This part swings on a robot's wrist housing and carries the tool drive. The origin is where swing axis y crosses tool axis x.

- Swing drive: 134 mm pilot, flange on y = 88, twelve M6 on 156 mm.
- Opposite: ball bearing 65 × 85 × 10 at y = −72 to −82, with a seal 65 × 85 × 8 inboard. A fixed journal slides in it.
- Tool drive: 134 mm pilot, flange on x = 172, twelve M6 on 153 mm.
- Gears under a cover on y = −92, seven M5: idler pin 10 mm at x = 52 with M6; shaft cartridge at x = 104, pilot 48 mm, 72 mm flange on y = −82, four M5 on 60 mm.
- The housing between has radius 64 mm and spans y = −50 to 57.

Swing is ±110°, torque peaks at 1,000 N m about either axis. Grease inside, splashes outside, up to 50 °C. 300 a year.

Two cheeks and a round drive housing, with gear rooms inside, call for a cored casting. I use A356 at the end of the arm, since iron would weigh over two and a half times as much. It is sand-cast around two cores, heat-treated to T6 and machined mainly from three sides.

The near cheek runs from y = −54 to −92, deep enough for bearing, seal and cartridge flange. The far one runs from 60 to 88. They clear the wrist housing by 4 and 3 mm, and the body between them starts at x = 70, 6 mm ahead of it.

The swing drive alone locates the fork, so its pilot and the bearing's seat are bored in one clamping. That seat is P7 and grips an average outer ring by 0.035 mm. A356 outgrows steel by about 0.00081 mm per degree on 85 mm, so that grip is lost near 63 °C. But the loosest pair, a bore of 84.976 mm on a ring of 84.985 mm, grips by only 0.009 mm: at 50 °C it would be 0.015 mm loose without a bond, and the ring could creep and wear its seat. A tighter bore would squeeze out the bearing's running clearance, so the bore stays P7 and I have the ring bonded in with high-strength anaerobic retaining compound. The thin ring then follows the bore as it grows: at 50 °C that pulls on the loosest pair's bond with about 1.5 MPa, and a high-strength compound holds over 10 MPa. The fork is warmed to 80 °C for fitting: its bore grows by 0.11 mm, so even the tightest ring, 0.059 mm larger than its bore, drops in and doesn't wipe the compound off.

CAD program (CadQuery, mm):

```python
"""Wrist fork."""

import math
import cadquery as cq

FLANGE_X = 215  # wrist centre to the tool face
LEAD = 0.5  # lead-in chamfers
EDGE_BREAK = 0.4  # on the open cut edges of castings and of plates too large for the tumbler
G1_8 = 9.728
CENTRE = [(0, 0)]


def up(z, x=0, y=0):
    return cq.Plane((x, y, z), (1, 0, 0), (0, 0, 1))


def down(z, x=0, y=0):
    return cq.Plane((x, y, z), (1, 0, 0), (0, 0, -1))


def far(y, x=0, z=0):
    return cq.Plane((x, y, z), (1, 0, 0), (0, 1, 0))


def near(y, x=0, z=0):
    return cq.Plane((x, y, z), (1, 0, 0), (0, -1, 0))


def front(x, y=0, z=0):
    return cq.Plane((x, y, z), (0, 0, 1), (1, 0, 0))


def polar(r, degrees):
    return r * math.cos(math.radians(degrees)), r * math.sin(math.radians(degrees))


def ring(d, count, start=0):
    return [polar(d / 2, start + 360 * k / count) for k in range(count)]


def grid(us, vs):
    return [(u, v) for u in us for v in vs]


def both(v):
    return -v, v


def revolved(points, plane):
    """The profile (radius, height) turned about the plane's normal."""
    body = cq.Workplane("XZ").polyline(points).close().revolve(360, (0, 0, 0), (0, 1, 0))
    return body.val().moved(cq.Location(plane))


def holes(plane, points, d, depth):
    """Plain bores, down from the plane."""
    return cq.Workplane(plane).pushPoints(points).circle(d / 2).extrude(-depth)


def seat(plane, d, depth):
    """A bore with a lead-in chamfer."""
    r = d / 2
    return revolved([(0, -depth), (r, -depth), (r, -LEAD), (r + LEAD, 0), (0, 0)], plane)


def grease_port(plane, wall):
    """For a flush pipe plug, through a wall whose outside lies in the plane."""
    return cq.Workplane(plane).workplane(offset=2).circle(G1_8 / 2).extrude(-wall - 2)


def zero_hole(plane, depth=10):
    """One on each side of a joint: a gauge with two pins enters both only at the axis's zero."""
    d = 6
    return revolved([(0, -depth - 0.3 * d), (d / 2, -depth), (d / 2, 1), (0, 1)], plane)


REDUCER_BODY = 134
J5_SCREWS = ring(156, 12, 15)
J6_SCREWS = ring(153, 12, 15)
J5_FACE = 54
TRAIN_MODULE, TRAIN_TEETH = 2, (20, 32)
IDLER_X = TRAIN_MODULE * sum(TRAIN_TEETH) / 2
LAYSHAFT_X = 2 * IDLER_X
CHEEK = (-54, -92)  # near cheek, inside and outside
DRUM_CHEEK, J5_DRUM_R = (60, J5_FACE + 34), 98
CHEEK_R, CHEEK_END, CHEEK_END_HALF = 66, 156, 56
J6_FACE, J6_HOUSING_R = FLANGE_X - 13, 84
J6_SEAT = J6_FACE - 30
TRUNNION_SHOULDER_Y = -82
TRUNNION_LIP = 80
LAY_SEAT_Y, LAY_FLANGE, LAY_PILOT, LAY_SCREWS, LAY_CORE = -82, 72, 48, ring(60, 4, 45), 42  # the pilot lets the mitre gear through
SIDE_COVER_SCREWS = [(-56, 0), *grid([-10], both(55)), *grid([66], both(52)), *grid([141], both(42))]


def cheek(y, r, degrees, height):
    """A cheek raised from its outside face at y."""
    return (
        cq.Workplane("XZ", origin=(0, y, 0))
        .moveTo(*polar(r, degrees))
        .threePointArc((-r, 0), polar(r, -degrees))
        .lineTo(CHEEK_END - 2, -CHEEK_END_HALF)
        .lineTo(CHEEK_END, 0)
        .lineTo(CHEEK_END - 2, CHEEK_END_HALF)
        .close()
        .extrude(height)
    )


# the cheeks; their insides lean from the parting z = 0
near_cheek = (
    cheek(CHEEK[1], CHEEK_R, 86, CHEEK[1] - CHEEK[0] - 4)
    .edges()
    .filter(lambda e: abs(e.Center().x - (CHEEK_END - 2)) < 0.01)
    .fillet(22)
)
far_cheek = cheek(DRUM_CHEEK[1], J5_DRUM_R, 74, DRUM_CHEEK[1] - DRUM_CHEEK[0] + 5)
lean = 120 * math.tan(math.radians(1.2))
gap = (
    cq.Workplane("YZ", origin=(-150, 0, 0))
    .polyline([
        (CHEEK[0] - lean, -120), (DRUM_CHEEK[0] + lean, -120), (DRUM_CHEEK[0], 0),
        (DRUM_CHEEK[0] + lean, 120), (CHEEK[0] - lean, 120), (CHEEK[0], 0),
    ])
    .close()
    .extrude(400)
)

# the J6 housing, with the broken edge of its face
profile = cq.Sketch().polygon([
    (70, 0), (J6_SEAT, 0), (J6_SEAT, J6_HOUSING_R - EDGE_BREAK), (J6_SEAT - EDGE_BREAK, J6_HOUSING_R),
    (136, J6_HOUSING_R), (126, 72), (92, 70), (73, 44), (70, 0),
])
for x, y, r in ((73, 44, 12), (92, 70, 20), (126, 72, 10), (136, J6_HOUSING_R, 6)):
    profile = profile.vertices(cq.selectors.NearestToPointSelector((x, y, 0))).fillet(r).reset()
housing = cq.Workplane("XY").placeSketch(profile).revolve(360, (0, 0, 0), (1, 0, 0))

boss = cq.Workplane(near(-30, LAYSHAFT_X)).circle((LAY_PILOT + 20) / 2).extrude(-26 - CHEEK[0])  # boss round the layshaft

fork = near_cheek.union(far_cheek).cut(gap).union(housing).union(boss)

# the rooms inside
bores = revolved([(0, CHEEK[1] - 12), (36, CHEEK[1] - 12), (36, 0), (63, 20), (63, DRUM_CHEEK[1] + 12), (0, DRUM_CHEEK[1] + 12)], far(0))
sections = [
    cq.Sketch().rect(side + 33, 2 * half).vertices().fillet(r).reset().moved(cq.Location(cq.Vector((side - 33) / 2, 0, x)))
    for x, half, side, r in ((78, 27, 28, 20), (106, 44, 52, 24), (141, 44, 52, 24))
]
gears = (
    cq.Workplane("YZ")
    .placeSketch(*sections)
    .loft(ruled=True)
    .union(cq.Workplane(front(141)).circle(63).extrude(J6_SEAT + 14 - 141))
    .union(cq.Workplane(near(0, LAYSHAFT_X)).circle(LAY_CORE / 2).extrude(12 - CHEEK[1]))
)
fork = fork.cut(bores).cut(gears)

# near side
fork = (
    fork
    .cut(holes(near(CHEEK[1]), CENTRE, TRUNNION_LIP, CHEEK[0] - CHEEK[1] + 1))  # bearing's shoulder
    .cut(holes(near(CHEEK[1], LAYSHAFT_X), CENTRE, LAY_FLANGE + 2, LAY_SEAT_Y - CHEEK[1]))  # cartridge flange
    .cut(seat(near(LAY_SEAT_Y, LAYSHAFT_X), LAY_PILOT, 54))  # cartridge pilot
    .cut(holes(near(LAY_SEAT_Y, LAYSHAFT_X), LAY_SCREWS, 5, 14))  # cartridge screws
    .cut(holes(near(CHEEK[1]), SIDE_COVER_SCREWS, 5, 14))  # cover screws
    .cut(seat(near(CHEEK[1], IDLER_X), 10, 7))  # idler pin
    .cut(holes(near(CHEEK[1] + 7, IDLER_X), CENTRE, 6, 16))  # idler screw
)

TRUNNION_MOUTH = 2  # a spot face on the cheek's inside; the seat is bored in one clamping with the reducer's pilot
TRUNNION_GRIP = 0.035  # the average grip of P7; retaining compound holds the loosest outer ring when the wrist is warm
TRUNNION_BEARING = 85  # 6813
fork = (
    fork
    .cut(holes(far(CHEEK[0]), CENTRE, 90, TRUNNION_MOUTH))  # trunnion's spot face
    .cut(seat(far(CHEEK[0] - TRUNNION_MOUTH), TRUNNION_BEARING - TRUNNION_GRIP, CHEEK[0] - TRUNNION_MOUTH - TRUNNION_SHOULDER_Y))  # trunnion bearing and seal
)

# far side
fork = (
    fork
    .cut(seat(far(DRUM_CHEEK[1]), REDUCER_BODY, 29))  # J5 reducer pilot
    .cut(holes(far(DRUM_CHEEK[1]), J5_SCREWS, 6, 16))  # J5 reducer
)

# front
fork = (
    fork
    .cut(seat(front(J6_SEAT), REDUCER_BODY, 30))  # J6 reducer pilot
    .cut(holes(front(J6_SEAT), J6_SCREWS, 6, 15))  # J6 reducer
)

fork = (
    fork
    .cut(grease_port(up(71, 112), 28))
    .cut(grease_port(down(-71, 112), 28))
    .cut(zero_hole(up(J5_DRUM_R, y=74)))
    .cut(zero_hole(down(-J6_HOUSING_R, 158), 8))
)

result = fork
```
